The last turning piece of a welding robot: tools bolt to its front, the wrist's hollow gear to its back. 400 a year.

Depths are behind the tool face; angles are seen from the tool.
- Tool: four M4 on a 56 mm circle from 67.5°, and a 4 mm dowel at 22.5°, standing out 6 mm.
- Cable bush, 43.9 mm, through the middle.
- Crossed-roller bearing: the front of its inner ring is at 16 mm, bore 60. The ring must be clamped against the gear.
- Gear's end at 20 mm: eight M3 threads on a 52 mm circle from 0°, and a 3 mm dowel at 112.5°, standing out 5 mm.
- Lip seal for a 72 mm shaft, at 4.8 to 10.8 mm.
- A 4 mm gauge blade finds the zero position at 270°.

Load: 10 kg up to 50 mm ahead and 50 off the axis; torque peaks at 20 N m.

One piece serves as tool face, seal surface and bearing clamp, and all three must run true. It is turned from thick C45 tube, bore 44 and outside 72. Steel suits the seal's lip and gives small threads that bear repeated tool changes.

- **Clamping:** the shoulder at 16 mm presses on the bearing's ring. The spigot behind it, 59.97 across, is 3.8 long and stops 0.2 short of the gear, so the screws bear on the ring alone.
- **Gear screws:** eight M3 × 20, sunk 6 mm so that the tool sits flat. At 2 kN each, friction on the ring gives 16,000 × 0.12 × 33 mm = 63 N m, against 20. The dowel only sets the angle.
- **Tool threads:** M4, 7.5 deep, placed midway between the M3 heads.
- **Zero notch:** 4 wide and 3 deep, which ends 1.8 mm before the seal.

The model, in build123d:

```python
"""Tool flange. z points toward the tool, and the tool face lies at z = 115."""

import math
from typing import NamedTuple
from build123d import *

METRIC = {3: (0.5, 3.4, 5.5, 2.5, 6), 4: (0.7, 4.5, 7, 3, 8), 5: (0.8, 5.5, 8.5, 4, 9.5), 6: (1, 6.6, 10, 5, 11),
          8: (1.25, 9, 13, 6, 14.5), 10: (1.5, 11, 16, 8, 17.5), 12: (1.75, 13.5, 18, 10, 20)}
WAYS = {"+X": (1, 0, 0), "-X": (-1, 0, 0), "+Y": (0, 1, 0), "-Y": (0, -1, 0), "+Z": (0, 0, 1), "-Z": (0, 0, -1)}


class Bolts(NamedTuple):
    """A set of screws: thread, length, the thickness that they clamp, and where they stand on their face."""
    d: int
    length: float
    grip: float
    spots: list

    @property
    def pitch(self):
        return METRIC[self.d][0]

    @property
    def tap_drill(self):
        return math.floor((self.d - self.pitch) * 10 + 0.51) / 10

    @property
    def thread(self):
        return math.ceil(2 * (self.length - self.grip + 1.6 * self.pitch)) / 2

    @property
    def drilled(self):
        return self.thread + math.ceil(4 * self.pitch) / 2


def polar(radius, angle):
    return radius * math.cos(math.radians(angle)), radius * math.sin(math.radians(angle))


def ring(count, circle, first=0.0):
    """Evenly spaced spots on a pitch circle."""
    return [polar(circle / 2, first + k * 360 / count) for k in range(count)]


def facing(way, x=0.0, y=0.0, z=0.0):
    """The plane of a face that looks along an axis."""
    return Plane((x, y, z), x_dir=(0, 1, 0) if way[1] == "X" else (1, 0, 0), z_dir=WAYS[way])


FLANGE_REACH = 115
LEAD_IN = 0.5  # chamfer at every mouth and shaft end
PILOT_PLAY = 0.03  # off a spigot's diameter
CLAMP_GAP = 0.2  # left open beside a clamped bearing ring, so that the screws bear on the ring
NOTCH_LONG = 10
ZERO_SMALL = 4
CROSSED = (60, 90, 13)
J6_NECK_SEAL = (50, 58, 4)
HEAD_Z = -92
THROUGH_BORE = 44
WRIST_HEAD_BORE = [(CROSSED[1], 6), (85, 24), (J6_NECK_SEAL[1], 24 + J6_NECK_SEAL[2]), (J6_NECK_SEAL[0] + 1, 40)]
FLANGE_D, FLANGE_JOINT = 72, -95
FLANGE_SCREWS = Bolts(3, 20, 14, ring(8, 52))
GEAR_DOWEL, GEAR_DOWEL_DEEP, GEAR_DOWEL_AT = 3, 5, polar(26, 112.5)
FLANGE_ZERO = (0, 1 - FLANGE_D / 2)
J6_ZERO_DEEP = 3
TOOL_CIRCLE = 56
DISC_SCREWS = Bolts(4, 12, 6, ring(4, TOOL_CIRCLE, 67.5))
FLANGE_DOWEL, FLANGE_DOWEL_LONG, DOWELS = 4, 12, ring(2, TOOL_CIRCLE, 22.5)  # of the two places, this piece has only the first


def wrap(circles, inset=0.0):
    """The outline that runs anticlockwise round circles (x, y, radius), moved in by inset."""
    discs = [(Vector(x, y), r - inset) for x, y, r in circles]
    pairs = list(zip(discs, discs[1:] + discs[:1]))
    normals = [math.degrees(math.atan2((b - a).Y, (b - a).X) - math.acos((ra - rb) / (b - a).length)) for (a, ra), (b, rb) in pairs]
    edges = []
    for k, ((a, ra), (b, rb)) in enumerate(pairs):
        start, end = normals[k - 1], normals[k]
        sweep = (end - start) % 360 if ra > 0 else -((start - end) % 360)
        edges.append(Edge.make_three_point_arc(*(a + Vector(polar(ra, start + sweep * f)) for f in (0, 0.5, 1))))
        edges.append(Edge.make_line(a + Vector(polar(ra, end)), b + Vector(polar(rb, end))))
    return Face(Wire(edges))


def broken(section, edge=LEAD_IN):
    """A turned section (diameter, z), listed anticlockwise, as (radius, z) with its square outer corners chamfered."""
    corners, out = [Vector(d / 2, z) for d, z in section], []
    for a, b, c in zip(corners[-1:] + corners, corners, corners[1:] + corners[:1]):
        before, after = b - a, c - b
        size = min(edge, 0.4 * before.length, 0.4 * after.length)
        if edge and b.X > 0 and before.normalized().cross(after.normalized()).Z > 0.95:
            out += [b - before.normalized() * size, b + after.normalized() * size]
        else:
            out.append(b)
    return [(p.X, p.Y) for p in out]


def revolved(section, edge=LEAD_IN):
    """The solid of a turned section, about z."""
    return Solid.revolve(Face(Wire.make_polygon([(r, 0, z) for r, z in broken(section, edge)])), 360, Axis.Z)


def turned(section, edge=LEAD_IN, mode=Mode.ADD):
    with BuildSketch(Plane.XZ) as half:
        Polygon(*broken(section, edge), align=None)
    revolve(half.sketch, Axis.Z, mode=mode)


def hollow(steps, mouth=LEAD_IN):
    """The room of a stepped bore (diameter, depth) under z = 0, with a lead-in at each step."""
    section, top = [(0, 0)], 0
    for d, depth in steps:
        section += [(d + 2 * mouth, -top), (d, -top - mouth), (d, -depth)] if mouth else [(d, -top), (d, -depth)]
        top = depth
    return revolved(section + [(0, -top)], 0)


def bored(steps, mouth=LEAD_IN):
    add(hollow(steps, mouth), mode=Mode.SUBTRACT)


def cleared(bolts, depth, sunk=0.0):
    """Clearance holes; sunk is the depth of their counterbores."""
    _, hole, _, _, counterbore = METRIC[bolts.d]
    with Locations(*bolts.spots):
        bored([(counterbore, sunk), (hole, depth)] if sunk else [(hole, depth)], 0)


def tapped(bolts, through=0.0):
    """Tapped holes, blind with the drill's run-on, or through a wall."""
    with Locations(*bolts.spots):
        bored([(bolts.d, through)] if through else [(bolts.d, bolts.thread), (bolts.tap_drill, bolts.drilled)], 0)


def zero_notch(spot, deep):
    """For the gauge blade; it runs out along y, away from the axis."""
    x, y = spot
    add(Solid.extrude(wrap([(x, y + math.copysign(out, y), ZERO_SMALL / 2) for out in (0, NOTCH_LONG)]), (0, 0, -deep)), mode=Mode.SUBTRACT)


def dowel_hole(spot, d, deep):
    """Reamed, with the drill's run-on."""
    with Locations(spot):
        bored([(d, deep), (d - 0.2, deep + 1)], 0)


CROSSED_Z = -HEAD_Z - WRIST_HEAD_BORE[0][1]
FLANGE_BACK, FLANGE_DOWEL_DEEP = CROSSED_Z + CROSSED[2], FLANGE_DOWEL_LONG / 2
FLANGE_SPIGOT = facing("-Z", *GEAR_DOWEL_AT, CLAMP_GAP - FLANGE_JOINT)
FLANGE_SECTION = [(THROUGH_BORE, FLANGE_SPIGOT.origin.Z), (CROSSED[0] - PILOT_PLAY, FLANGE_SPIGOT.origin.Z), (CROSSED[0] - PILOT_PLAY, FLANGE_BACK), (FLANGE_D, FLANGE_BACK),
                  (FLANGE_D, FLANGE_REACH), (THROUGH_BORE, FLANGE_REACH)]

with BuildPart() as flange:
    turned(FLANGE_SECTION)
    with Locations((0, 0, FLANGE_REACH)):
        cleared(FLANGE_SCREWS, FLANGE_REACH + FLANGE_JOINT, FLANGE_REACH + FLANGE_JOINT - FLANGE_SCREWS.grip)
        tapped(DISC_SCREWS)
        dowel_hole(DOWELS[0], FLANGE_DOWEL, FLANGE_DOWEL_DEEP)
        zero_notch(FLANGE_ZERO, J6_ZERO_DEEP)
    with Locations(FLANGE_SPIGOT):
        dowel_hole((0, 0), GEAR_DOWEL, GEAR_DOWEL_DEEP)

result = flange.part
```
